Please design the sheet that ends the stator stack of a two-phase stepper motor. The other sheets will take their outline from it.

Everything is measured from the motor axis. The rotor is 24.84 mm across with 50 even teeth, and must step 1.8°. The air gap is 0.08 mm. Eight coils sit at 45° spacing, each 50 turns of 0.335 mm wire at 1.33 A, wound in place by a needle 1.2 mm wide over plastic liners about 1 mm thick. The motor runs at up to 200 rpm.

The frame is 42.3 mm square. Four M3 screws pass through on a 31 mm square and clamp the stack between two caps, which bear outside an octagon 38.5 mm across flats. Each cap carries one of the rotor's bearings, and centres it by a spigot 24.98 mm across that reaches 1.2 mm into the stator's bore. From the sheet below, pegs 1.52 mm across and 0.2 mm high stand up at x ±19, y ±11.5. They must be gripped and must not reach the cap. One sheet a motor, 20,000 a year.

The field alternates, so the sheet is coated electrical steel M400-50A, 0.5 mm thick, stamped in a progressive die.

The bore is 25 mm, honed to size in the finished stack, which gives the 0.08 mm gap and lets the caps' spigots in with 0.02 mm of play. Each of the eight poles has six teeth at the rotor's 7.2° pitch. Poles 45° apart are 6¼ pitches apart, so the next pole always stands a quarter pitch off, which is the 1.8° step. The tooth gaps are 0.95 mm wide and 0.5 mm deep. That leaves teeth about 0.6 mm wide, still wider than the strip is thick, as the punches need.

Poles are 4 mm wide. The yoke is 2.15 mm at the flats, as it carries half a pole's flux each way. Slots are 5 mm deep, and their 1.4 mm mouths let the needle in.

Four 1.5 mm holes are pierced right through in the yoke. They grip the pegs by 0.02 mm, and the pegs end 0.3 mm below the face. Screw holes are 3.4 mm.

CAD program (CadQuery, mm):

```python
"""End lamination."""

import math

import cadquery as cq

M3_CLEAR = 3.4
STRIP = 0.5  # laminations
FRAME = 42.3
BOLT_SQUARE = 31
STATOR_CORNER = 6.2
STATOR_R = 3
POLES, POLE_TEETH, POLE_W = 8, 6, 4
STATOR_BORE, SHOE, YOKE, SLOT_MOUTH = 25, 14, 19, 1.4  # shoe and yoke by their apothems
GAP_W, GAP_DEPTH = 0.95, 0.5  # between neighbouring teeth of the stator
DIMPLE_D = 1.5
DIMPLE_GRID = (38, 23)
ROTOR_TEETH = 50


def square(width, corner, r):
    return (
        cq.Workplane("XY")
        .rect(width, width)
        .extrude(STRIP)
        .edges("|Z")
        .chamfer(corner)
        .edges("|Z")
        .fillet(r)
    )


def octagon(apothem):
    return (
        cq.Workplane("XY")
        .polygon(POLES, 2 * apothem / math.cos(math.pi / POLES))
        .extrude(STRIP)
        .rotate((0, 0, 0), (0, 0, 1), 180 / POLES)
    )


def slots():
    """The eight winding slots."""
    poles = cq.Workplane("XY").polarArray(YOKE, 0, 360, POLES).rect(YOKE, POLE_W).extrude(STRIP)
    return octagon(YOKE).cut(octagon(SHOE)).cut(poles)


def slot_mouths():
    return (
        cq.Workplane("XY")
        .polarArray(SHOE, 180 / POLES, 360, POLES)
        .rect(6, SLOT_MOUTH)
        .extrude(STRIP)
    )


def stator():
    pitch = 360 / ROTOR_TEETH
    body = (
        square(FRAME, STATOR_CORNER, STATOR_R)
        .faces(">Z")
        .workplane(origin=(0, 0, 0))
        .hole(STATOR_BORE)
        .cut(slots())
        .cut(slot_mouths())
    )
    for i in range(POLES):
        gaps = (
            cq.Workplane("XY")
            .polarArray(
                STATOR_BORE / 2,
                i * 360 / POLES - 2 * pitch,
                (POLE_TEETH - 2) * pitch,
                POLE_TEETH - 1,
            )
            .rect(2 * GAP_DEPTH, GAP_W)
            .extrude(STRIP)
        )
        body = body.cut(gaps)
    return (
        body.faces(">Z")
        .workplane(origin=(0, 0, 0))
        .rarray(BOLT_SQUARE, BOLT_SQUARE, 2, 2)
        .hole(M3_CLEAR)
    )


result = (
    stator()
    .faces(">Z")
    .workplane(origin=(0, 0, 0))
    .rarray(*DIMPLE_GRID, 2, 2)
    .hole(DIMPLE_D)
)
```
